A tape feeder guides 8 mm carrier tape along a lane that is open at the front; this part closes it. Places are in mm from the sprocket's axis, x forward and v up. The lane's floor climbs from (-68, 6) to (-32, 33), runs level, then turns down through a quarter bend to (56.5, 11). The frame's flat front face has M2 threads at (35.7, 9.8) and (-52, 8.2).

A hinged guide swings past, its flange 1.1 mm in front of that face. Its inside bend of 1.2 mm radius begins at v = 35, and its lower edge runs at v = 26, falling behind x = -30 to (-62, 6.5). Another plate continues from x = 59.3. A motor 46 mm across stands out at (-29.5, -18.5). The tape slides with light side force and must not snag. We need 4,000 a year.

The guide leaves 1.1 mm, so I use flat stainless 304 sheet of 0.8 mm, which keeps 0.3 mm clear of the flange and resists the rubbing tape. Laser cutting gives the long, irregular outline without a tool, and electropolishing removes the burr that could catch a tape edge.

The plate runs from x = -73 to 59, so one piece covers the climb, the level lane and the bend, and stops 0.3 mm short of the next plate. Its top edge ends at v = 35. At 36 its front corner would already strike the inside of the guide's bend.

The lower edge passes about 3 mm above the motor. Two 2.2 mm holes take M2 pan-head screws. Both lie below the guide's flange, because their heads stand higher than the 0.3 mm gap.

CAD program (CadQuery, mm):

```python
"""Side plate."""

import cadquery as cq

CLEAR = {1.6: 1.8, 2: 2.2, 2.5: 2.7, 3: 3.2, 4: 4.3}
TOP = 35
SIDE_PLATE_T = 0.8
SIDE_PLATE = [(-73, 5.5, 1), (-50, 5.5), (-21, 8.5, 1), (-21, 18, 4.4), (-12, 18, 4.4), (-12, 11.5, 1), (32, 11.5, 1), (32, 6.5, 2), (39.5, 6.5, 2), (39.5, 11, 1),
              (59, 11, 1), (59, TOP, 1), (-66, TOP, 5), (-73, 33, 1)]
SIDE_PLATE_SCREWS = [(35.7, 9.8), (-52, 8.2)]


def plate(outline, thickness, places, d):
    """A flat piece on z = 0, with holes of diameter d at the given places."""
    piece = (
        cq.Workplane("XY")
        .polyline([p[:2] for p in outline])
        .close()
        .extrude(thickness)
    )
    for x, y, radius in [p for p in outline if len(p) > 2]:
        corner = cq.selectors.NearestToPointSelector((x, y, thickness / 2))
        piece = piece.edges("|Z").edges(corner).fillet(radius)
    holes = cq.Workplane("XY").pushPoints(places).circle(d / 2).extrude(thickness)
    return piece.cut(holes)


result = plate(SIDE_PLATE, SIDE_PLATE_T, SIDE_PLATE_SCREWS, CLEAR[2])
```
